Bottom panel of a small foamed refrigerator cabinet that rides on a robot; 10 a year. Datum: x from the middle, y back from the cabinet's front face, z up from the panel's underside.

1. The side walls' inner faces are at x = ±249.5. Their bottom flanges, 18 wide, lie under the panel, and their front flanges end at x = ±208.
2. A steel wall stands behind it at y = 310, to be joined.
3. The front face holds the door's magnetic gasket at z = 22.5 to 38.5, and the liner's edge from z = 37 up.
4. Two M6 screws pass at (±90,169) into a channel on top.
5. The door's lower hinge is screwed on from below with M5 at (220,18), (220,98) and (150,18). It brings 230 N down and 250 N sideways. Foam above leaves no access.
6. A door switch, 6 mm across, looks forward at x = -150, z = 15.5.
7. Damp kitchen air.

The gasket's magnets need steel in front, and the walls are to be welded on, so the panel is DC01 sheet, laser-cut, folded and painted with the finished casing.

It is 1 mm thick. That is enough for M5 clinch nuts, which are pressed in before foaming and give the hinge threads that need no hand above.

The front flange stands 41.5 mm high. It covers the whole gasket and leaves a rim of 4.5 mm for the liner's edge. It is 416 mm long and ends where the side walls' flanges begin, so the front is one flat frame after welding. The rear flange, 18 mm high, lies against the wall behind for spot welds.

The panel is 496 mm wide and stays 1.5 mm clear of each side wall, resting on its bottom flange. Two 7 mm holes pass the M6 screws, and a 6.4 mm hole in the front flange takes the switch.

The part in build123d (millimetres):

```python
"""Cabinet floor, drawn where it stands in the robot: the brief's datum lies at x = 0, y = -200, z = 196.5."""

from build123d import *

WIDTH = 500
DEPTH = 470
SIDE = WIDTH / 2
FRONT = -DEPTH / 2
BASE_TOP = 166
SLOT_H = 30
SLOT_DEPTH = 345
SLOT_TOP, SLOT_END = BASE_TOP + SLOT_H, FRONT + SLOT_DEPTH
CLINCH = {3: (4.2, 6.3, 1.5), 4: (5.4, 7.9, 2), 5: (6.4, 8.7, 2), 6: (8.7, 11, 4)}  # shank, body, height
SUPPORT_BORE = 7
SKIN_T = 0.5
PANEL_T = 1
DOOR_T, DOOR_GAP = 32, 3
CASE_FRONT = FRONT + DOOR_T + DOOR_GAP
FRONT_FLANGE, FLANGE = 42, 18
PANEL_SIDE = SIDE - 2
PAN_Z = SLOT_TOP + SKIN_T
REED_AT = (-150, 212)
REED_D = 6
PIVOT = (SIDE - 10, FRONT + DOOR_T / 2)
HINGE_STUDS = [(-20, 37), (-20, 117), (-90, 37)]


def pair(x, y):
    return [(-x, y), (x, y)]


BEAM_Y = -31
FRONT_SUPPORTS = pair(90, BEAM_Y)
HINGE_BOLTS = [(PIVOT[0] + x, PIVOT[1] + y) for x, y in HINGE_STUDS]
CUT = Mode.SUBTRACT


def across_y(y):
    """The plane at y on which x and z are drawn."""
    return Plane.XZ.offset(-y)


def block(x0, x1, y0, y1, z0, z1, mode=Mode.ADD):
    add(Solid.make_box(x1 - x0, y1 - y0, z1 - z0, Plane((x0, y0, z0))), mode=mode)


def holes(places, d, low, high, plane=Plane.XY):
    """Round holes square to the plane, from low to high along its normal."""
    with BuildSketch(plane.offset(low)) as pattern:
        with Locations(*places):
            Circle(d / 2)
    extrude(pattern.sketch, amount=high - low, dir=plane.z_dir, mode=CUT)


def fold(face, t, low, high, plane):
    """Sheet with square bends of inner radius t: one face runs through the points, and the metal lies to their left."""
    points = [Vector(p) for p in face]
    ways = [(b - a).normalized() for a, b in zip(points, points[1:])]
    lefts = [Vector(-w.Y, w.X) * t for w in ways]
    other = [points[0] + lefts[0], *(p + a + b for p, a, b in zip(points[1:], lefts, lefts[1:])), points[-1] + lefts[-1]]
    with BuildSketch(plane.offset(low)) as section:
        Polygon(*[(p.X, p.Y) for p in points + other[::-1]], align=None)
        for p, q, a, b in zip(points[1:], other[1:], ways, ways[1:]):
            inner, outer = (q, p) if a.cross(b).Z > 0 else (p, q)
            fillet(section.vertices().sort_by_distance(inner)[0], t)
            fillet(section.vertices().sort_by_distance(outer)[0], 2 * t)
    extrude(section.sketch, amount=high - low, dir=plane.z_dir)


RAIL_HALF = SIDE - FRONT_FLANGE  # half the front flange's length; its ends are butt-welded to the side walls' front flanges

t, y0, y1 = PANEL_T, CASE_FRONT + 2 * PANEL_T, SLOT_END - 2 * PANEL_T
with BuildPart() as pan:
    block(-PANEL_SIDE, PANEL_SIDE, y0, y1, PAN_Z, PAN_Z + t)
    fold([(CASE_FRONT, SLOT_TOP + FRONT_FLANGE), (CASE_FRONT, PAN_Z), (y0 + 10, PAN_Z)], t, -RAIL_HALF, RAIL_HALF, Plane.YZ)
    fold([(y1 - 10, PAN_Z), (SLOT_END, PAN_Z), (SLOT_END, PAN_Z + FLANGE)], t, -PANEL_SIDE, PANEL_SIDE, Plane.YZ)
    holes(FRONT_SUPPORTS, SUPPORT_BORE, PAN_Z, PAN_Z + t)
    holes(HINGE_BOLTS, CLINCH[5][0], PAN_Z, PAN_Z + t)
    holes([REED_AT], REED_D + 0.4, -t, 0, across_y(CASE_FRONT))

result = pan.part
```
